Two halves, joined at mid-track, make one turning axle of a 10 t rail cart; the shop's lathe takes only 1000 between centres. From mid-track outward, a half meets: a joining sleeve of 90 bore, to 160; on some axles a gearbox with a 95 hollow shaft, slid on from the middle, from 280 to 460; an insulated wheel hub of 90 bore, clamped from 686.5 to 799.5, with a 25 × 14 × 90 key centred at 743; a 75 bore seal sleeve, to 839.5; and a 75 × 31 bearing, to 870.5, held by an end plate on two M10 bolts 40 apart. One profile must suit all axles. The half that carries the gearbox is a part of its own, with a second keyway of the same size centred at 370; this is the plain half. The rail pushes up with 59 kN at 737.5, the bearing down at 855; peak torque is 918 N m at 27 rpm. 180 a year.

Between rail and bearing the moment grows to 59 kN × 117.5 = 7.0 kN m, and it stays so to mid-track. On a 90 seat that is 98 MPa, reversing every turn, so I use heat-treated 42CrMo4 and ground seats.

The body of 100 lies in the middle, and the seats step down from it both ways: 95 and 90 toward mid-track, 90 and 75 toward the bearing. Each tight part goes on from its own end, and the wheel stops against a shoulder. Only the seal sleeve must pass a tight seat of its own diameter, the bearing's, so it goes on warm.

The joint's seat is 90.09 for a shrink fit; the wheel and bearing seats are only 0.02 over size. Roots have 1.5 fillets and edges have lead-ins.

The outer end stops 1 inside the bearing's face, so the end plate clamps the bearing and not the shaft. The wheel seat stops short too, at 799, 0.5 inside the hub's outer face: if it ended flush, at 799.5, the seal sleeve could land on the shaft's shoulder and leave the hub unclamped. The half that carries the gearbox needs its shoulder at 799 as well, and I ask that of its designer. The half is 868.5 long, with centres in both ends for turning and grinding.

CAD program (build123d, mm):

```python
"""Half axle."""

import math
from build123d import *

SIDES = ENDS = (-1, 1)
HANGING = (Align.CENTER, Align.CENTER, Align.MAX)
GAUGE, FLANGE_PLAY = 1435, 6.5
WHEEL_W = 114
FLANGE_T = 25
HUB_INSET = 6.5
WHEEL_X = GAUGE / 2 - FLANGE_PLAY - FLANGE_T
HUB_L = WHEEL_W - 2 * HUB_INSET
BOX_X = 855
JOURNAL_D, WHEEL_SEAT, AXLE_BODY, GEARBOX_SEAT = 75, 90, 100, 95
AXLE_FIT, GEARBOX_PLAY = 0.02, 0.03  # bearings and seal sleeves go on warm, wheels are pressed on, the gearbox slides on
AXLE_FILLET, AXLE_LEAD_IN, AXLE_GAP, CENTRE_DEPTH = 1.5, 1, 1, 6
COUPLING_L = 320
COUPLING_SHRINK = 0.09
AXLE_KEY = (25, 14)
AXLE_KEY_DEPTH = 9
KEY_L = 90
DISC_T = 6
SLEEVE_L = 40
CLAMP_GAP = 0.5  # the wheel seat ends this far inside the hub's face, so that the seal sleeve clamps the hub
BEARING_W = 31
RETAINER_PITCH = 40
RETAINER_DEPTH = 21
HUB_X = WHEEL_X + HUB_INSET
BEARING_X = BOX_X - BEARING_W / 2
AXLE_END = BEARING_X + BEARING_W - 1
GEARBOX_X = -370
HOLLOW_L = 180


def near(things, *points):
    return [things.sort_by_distance(point)[0] for point in points]


def key_shape(width, height, length):
    with BuildPart() as key:
        with BuildSketch(Plane.YZ):
            SlotOverall(length, width, rotation=90)
        extrude(amount=height)
    return key.part


AXLE_STEPS = [  # diameter and outer end of each length of a half axle, from the middle of the track
    (WHEEL_SEAT + COUPLING_SHRINK, COUPLING_L / 2), (GEARBOX_SEAT - GEARBOX_PLAY, HOLLOW_L / 2 - GEARBOX_X), (AXLE_BODY, HUB_X - DISC_T),
    (WHEEL_SEAT + AXLE_FIT, BEARING_X - SLEEVE_L - CLAMP_GAP), (JOURNAL_D + AXLE_FIT, AXLE_END)]
WHEEL_KEYWAY = (WHEEL_SEAT, HUB_X + HUB_L / 2)
keyways = [WHEEL_KEYWAY]

starts = [AXLE_GAP, *[end for _, end in AXLE_STEPS]]
shoulders = [sorted([(a / 2, at), (b / 2, at)]) for (a, at), (b, _) in zip(AXLE_STEPS, AXLE_STEPS[1:])]
with BuildPart() as bar:
    with BuildSketch(Plane.XZ) as section:
        Polygon((0, AXLE_GAP), *[(d / 2, z) for (d, end), start in zip(AXLE_STEPS, starts) for z in (start, end)], (0, AXLE_END), align=None)
        fillet(near(section.vertices(), *[root for root, _ in shoulders]), AXLE_FILLET)
        chamfer(near(section.vertices(), *[edge for _, edge in shoulders]), AXLE_LEAD_IN / 2)
        chamfer(near(section.vertices(), (WHEEL_SEAT / 2, AXLE_GAP), (JOURNAL_D / 2, AXLE_END)), AXLE_LEAD_IN)
    revolve(axis=Axis.Z)
    with Locations(*[(seat / 2 - AXLE_KEY_DEPTH, 0, at) for seat, at in keyways]):
        add(key_shape(*AXLE_KEY, KEY_L), mode=Mode.SUBTRACT)
    with Locations(Plane.XY.offset(AXLE_END), -Plane.XY.offset(AXLE_GAP)):
        Cone(0, CENTRE_DEPTH * math.tan(math.radians(30)), CENTRE_DEPTH, align=HANGING, mode=Mode.SUBTRACT)
    with Locations(*[(0, side * RETAINER_PITCH / 2, AXLE_END) for side in SIDES]):
        Hole(10 / 2, RETAINER_DEPTH)

result = bar.part
```
